A motor in a powered knee brace gives off 8 W, which must pass from its flat aluminium end into the aluminium cover above it. The motor's end is 54.5 mm across with an 18.6 mm hole in the middle, where a turning shaft ends 2.5 mm below the face, and two slots for leads, 19 and 10 mm wide, run outward from 17 mm off the centre. The cover's flat inner face lies 1.5 mm above, give or take the tolerances of several stacked parts, and three M4 screws draw it down. The part stays at about 50 °C and must let the cover come off for service. Forty are needed a year.

The gap varies from unit to unit, and an air gap would block the heat, so the filler must be soft. A ring of heat-conducting silicone, 2 mm thick, is squeezed by a quarter to fill 1.5 mm. It follows small errors either way, and the cover's three screws can close it.

It is 53 mm outside and 20 mm inside, just within the motor's end face. Silicone keeps its volume, so the squeeze pushes its edges out by about 2 mm, over the rim and into the slots and the central hole. That does no harm, as the shaft ends 2.5 mm lower. It simply bridges the lead slots and needs no cut-outs or set angle.

Less the slots, about 1,600 mm² conducts. At an assumed 3 W/m·K, 8 W costs 8 × 0.0015 / (3 × 0.0016) = 2.5 K.

A plain ring is die cut from standard 2 mm sheet.

The model, in FreeCAD:

```python
"""Gap pad."""

import FreeCAD as App
import Part
from FreeCAD import Vector

GAP_PAD_D, GAP_PAD_BORE, GAP_PAD_T = 53, 20, 2  # heat-conducting silicone, squeezed by a quarter between the motor and the cover

pad = Part.makeCylinder(GAP_PAD_D / 2, GAP_PAD_T)
pad = pad.cut(Part.makeCylinder(GAP_PAD_BORE / 2, GAP_PAD_T))

result = pad
Part.show(result)
```
